Two of these per jaw carry the bite of a grab from the blade back to the pivot. 600 a year, in both hands.

Datum: pivot axis, jaw open, x outward, y up.
- Pivot tube, 88 mm, at (0, 0).
- Lever boss, 54 mm, at (-100, 140). Its pin pulls with 55 kN, shared with a second lever further in.
- Top beam: 80 mm square tube centred on (418, 244), its outer side tipped down 14°. It runs through both arms.
- Shell: inner radius 252 mm about (396, -74), from level to 43° up, then straight to the beam; 6 mm thick.
- Rib: 15 mm plate behind beam and shell, in line with each arm and welded to the end of its plate over the beam.
- Lip: inner face at x = 648, from y = -122 down to -253.
- Blade edge: (668, -312). Load there is 25 kN outward for each arm.

Along the pivot there is room from 160 to 190 mm off the middle. Rubble strikes it daily.

The load starts at the blade, and a 6 mm shell can't bring it up to the beam. So the arm doesn't stop at the beam: a tail follows the shell's inside and laps 80 mm onto the lip.

It is one laser-cut plate of 20 mm S355, flat, so the same piece serves both hands. Between pivot and beam it is 130 mm deep at the thinnest. The edge lies 492 mm below that section: 25 kN gives 12.2 kN m, about 225 N/mm² with the direct pull. At the beam the notch leaves only 60 mm of plate below and 19 mm above. The lower strip alone would see over 1000 N/mm², far past yield. It needs the upper strip, with the beam welded in and the rib behind it to pass the push on; as one section they see about 270 N/mm² at mid-beam. At its outer end the upper strip is down to 12.8 mm: the same sum gives about 365 N/mm² there, and its 88 kN enters the 15 mm rib at about 460. Both are past yield, so the plate over the beam is too thin as drawn. `FINGER` must go from 14 to 28 mm, and the rib's end must grow with it; that brings the two to about 190 and 220 N/mm². Further down, the tail works with the shell as its flange and shares the load with the jaw's end plates; a strain test must confirm that part and the notch.

The notch wraps the beam on three sides and part of the fourth, up to the shell, with at least 12.8 mm of plate over the top, and the beam is pushed in endwise. It has 1.2 mm of play for rolled section and 8 mm corner radii. The holes for tube and boss are 0.4 mm over size.

CAD program (CadQuery, mm):

```python
"""Arm. Its notch closes round the beam up to the shell; the beam is pushed in endwise, and lies against the notch's floor and lower side."""

from math import asin, atan2, cos, degrees, hypot, radians, sin
import cadquery as cq

FIT_UP = 0.2  # gap between cut or machined pieces that are welded
STOCK_GAP = 1.2  # over a hollow section, which is rolled to 1% of its size
LEVER = (-100, 140)  # the lever boss and its pin, from the pivot axis, jaw open
ARM_T = 20
ROOT_R = 64
LEVER_TIP_R = 40
NECK, CREST, THROAT = (22, 193, -60), (376, 199, 120), (363, -20, -170)
FINGER = 14  # the arm's depth over the beam
NOTCH_R = 8  # the arm's notch takes a beam with the smallest corners of EN 10219
TAIL_LAP, TAIL_TOE = 80, 6  # the arm's tail runs down the shell onto the lip, and takes the blade's load from there
TUBE_SEAT = 88
LEVER_BOSS_D = 54
BEAM = 80
BEAM_AT = (418, 244)
BEAM_TILT = -14
SHELL_T, SHELL_R, SHELL_TURN, SHELL_AT = 6, 258, 43, (396, -74)
LIP_X = SHELL_AT[0] + SHELL_R - SHELL_T
LIP_TOP = -122


def polar(r, angle, centre=(0, 0)):
    return centre[0] + r * cos(radians(angle)), centre[1] + r * sin(radians(angle))


def beam(out, up):
    """A point from the beam's centre, along its faces."""
    return polar(up, BEAM_TILT + 90, polar(out, BEAM_TILT, BEAM_AT))


def shell(along, off=0):
    """A point along the shell's upper flat from the end of its roll, off its outer face."""
    return polar(along, SHELL_TURN + 90, polar(SHELL_R + off, SHELL_TURN, SHELL_AT))


def shell_meets(point, normal):
    """How far along the shell's upper flat its inner face crosses the line through point."""
    return (cq.Vector(point) - cq.Vector(shell(0, -SHELL_T))).dot(normal) / cq.Vector(polar(1, SHELL_TURN + 90)).dot(normal)


BEAM_FACE = cq.Vector(polar(1, BEAM_TILT))


def belt(circles):
    """The outline drawn taut round circles (x, y, r), anticlockwise; r is negative in a hollow and 0 at a corner."""
    runs = []
    for (x0, y0, r0), (x1, y1, r1) in zip(circles, circles[1:] + circles[:1]):
        way = degrees(atan2(y1 - y0, x1 - x0) - asin((r1 - r0) / hypot(x1 - x0, y1 - y0)))
        runs.append((polar(r0, way - 90, (x0, y0)), polar(r1, way - 90, (x1, y1))))
    outline = cq.Workplane("XY").moveTo(*runs[0][0])
    for (_, end), after, circle in zip(runs, runs[1:] + runs[:1], circles[1:] + circles[:1]):
        outline = outline.lineTo(*end)
        if circle[2]:
            outline = outline.tangentArcPoint(after[0], relative=False)
    return outline.close()


TUBE_HOLE = TUBE_SEAT + 2 * FIT_UP

half, toe = BEAM / 2, LIP_TOP - TAIL_LAP
inside = half - NOTCH_R
arm = (
    belt([
        (0, 0, ROOT_R), THROAT, (LIP_X - TAIL_TOE, toe, 0), (LIP_X, toe, 0), (*SHELL_AT, SHELL_R - SHELL_T),
        (*shell(shell_meets(beam(half + STOCK_GAP, 0), BEAM_FACE), -SHELL_T), 0), (*beam(inside + STOCK_GAP, -inside), -NOTCH_R),
        (*beam(-inside, -inside), -NOTCH_R), (*beam(-inside, inside + STOCK_GAP), -NOTCH_R),
        (*beam(half, half + STOCK_GAP), 0), (*beam(half, half + FINGER), 0), CREST, NECK, (*LEVER, LEVER_TIP_R)])
    .extrude(ARM_T)
    .faces(">Z").workplane(origin=(0, 0, ARM_T))
    .hole(TUBE_HOLE)
    .pushPoints([LEVER])
    .hole(LEVER_BOSS_D + 2 * FIT_UP)
)

result = arm
```
